One shaft takes the torque of a gerotor motor from its inner rotor to a driven hub. Distances run rearward from the machine's mounting face. A lip seal runs at 1 to 7.4 mm, a thrust bearing 5.2 mm thick starts at 24.15 mm, and full-complement needle bearings for a 9/16 in shaft, 19.05 mm long, are centred at 40.5 and 76.1 mm. Between them, at 58.3 mm, sits the 14.56 mm wide rotor with a 5 × 5 × 12 mm key. In front, the hub has a 12.7 mm bore 25 mm long, its back at −39.5 mm, with a 3.175 × 19.05 mm key and a 3/8-24 nut. Peak torque is 35.6 N m, hub side load 311 N, and thrust 356 N either way. Oil pushes the rotor sideways with 7.6 kN in steady work. Yearly quantity: 20,000.

The needles have no inner race, so the surface must be hard and the core tough: 16MnCr5, turned, case-hardened to 60 HRC and ground to 14.28 mm. The thread is left soft.

The rotor's side force governs. It bends the shaft with about 54 N m at mid-span. The hub's side load, 92 mm ahead of the front bearing, makes 28.6 N m there and half of that at mid-span, so up to 68 N m in all when the two forces oppose each other. The keyseat, 3 mm deep, leaves a section modulus near 219 mm³, so about 310 MPa. The fatigue margin is estimated at only 1.1 and needs testing with the hub loaded. The keyseat is 17 mm long, which gives the square-ended key its full 12 mm of straight flank yet reaches only 0.2 mm inside each bearing cup.

Two grooves of 13.46 mm diameter hold retaining rings either side of the thrust bearing, so it takes thrust both ways.

The front steps to 12.7 mm, making the hub's shoulder. Its keyseat is 1.8 mm deep; even a plain 10.9 mm core would see only 140 MPa at 35.6 N m. A relief ends the thread, and both ends have centre holes for grinding.

CAD program (CadQuery, mm):

```python
"""Shaft. z = 0 lies in the machine's mounting face, and z runs rearward."""

from math import radians, tan
import cadquery as cq

TPI_24 = 25.4 / 24
RING_W = 14.6
HUB_END = 21
SPIGOT_H = 3
HOUSING_LEN = 30
BEARING_W = 19.05
BEARING_SUNK = 1
THRUST_W = 2
WASHER_T = 1.6
END_PLAY = 0.15
SHAFT_D = 14.28
END_D = 12.7
TIP_D = 9.525
TIP_RELIEF = 8
RELIEF_W = 2
SHAFT_TIP, SHAFT_END, SHAFT_STEP, CENTRE_D, EDGE = -78.5, -63.5, -39.5, 3.5, 0.5
CLIP_GROOVE = 13.46
CLIP_GROOVE_W = 1
ROTOR_KEY = (12, 5)
ROTOR_KEY_SUNK = 3
HUB_KEY = (19.05, 3.175)
HUB_KEY_SUNK = 1.8
KEY_GRIP = 0.03
RING_AT = HUB_END + HOUSING_LEN
COVER_AT = RING_AT + RING_W
ROTOR_MID = RING_AT + RING_W / 2
SPIGOT_END = HUB_END + SPIGOT_H
STACK_AT, STACK_W = SPIGOT_END + END_PLAY, THRUST_W + 2 * WASHER_T
BEARING_SEAT = BEARING_SUNK + BEARING_W
CLIPS_AT = (STACK_AT - CLIP_GROOVE_W, STACK_AT + STACK_W)
SHAFT_TAIL = COVER_AT + BEARING_SEAT - EDGE
CENTRE_DEPTH = CENTRE_D / 2 / tan(radians(30))
KEYSEATS = (((sum(ROTOR_KEY), ROTOR_KEY[1]), ROTOR_MID, SHAFT_D / 2 - ROTOR_KEY_SUNK),
            ([size - KEY_GRIP for size in HUB_KEY], (SHAFT_END + SHAFT_STEP) / 2, END_D / 2 - HUB_KEY_SUNK))


def turned(*profile):
    """A solid of revolution about Z from (diameter, z) corners."""
    return (cq.Workplane("XZ")
            .polyline([(d / 2, z) for d, z in profile]).close()
            .revolve(360, (0, 0, 0), (0, 1, 0)))


def shaft_profile():
    grooves = [corner for z in CLIPS_AT for corner in
               ((SHAFT_D, z), (CLIP_GROOVE, z), (CLIP_GROOVE, z + CLIP_GROOVE_W), (SHAFT_D, z + CLIP_GROOVE_W))]
    return [(0, SHAFT_TIP + CENTRE_DEPTH), (CENTRE_D, SHAFT_TIP), (TIP_D - 2 * TPI_24, SHAFT_TIP), (TIP_D, SHAFT_TIP + TPI_24),
            (TIP_D, SHAFT_END - RELIEF_W), (TIP_RELIEF, SHAFT_END - RELIEF_W), (TIP_RELIEF, SHAFT_END),
            (END_D - 2 * EDGE, SHAFT_END), (END_D, SHAFT_END + EDGE), (END_D, SHAFT_STEP), (SHAFT_D - EDGE, SHAFT_STEP),
            (SHAFT_D, SHAFT_STEP + EDGE), *grooves, (SHAFT_D, SHAFT_TAIL - EDGE), (SHAFT_D - 2 * EDGE, SHAFT_TAIL),
            (CENTRE_D, SHAFT_TAIL), (0, SHAFT_TAIL - CENTRE_DEPTH)]


shaft = turned(*shaft_profile())
for (length, width), z, floor in KEYSEATS:
    key = cq.Workplane("YZ", origin=(floor, 0, z)).slot2D(length, width, 90).extrude(width)
    shaft = shaft.cut(key)

result = shaft
```
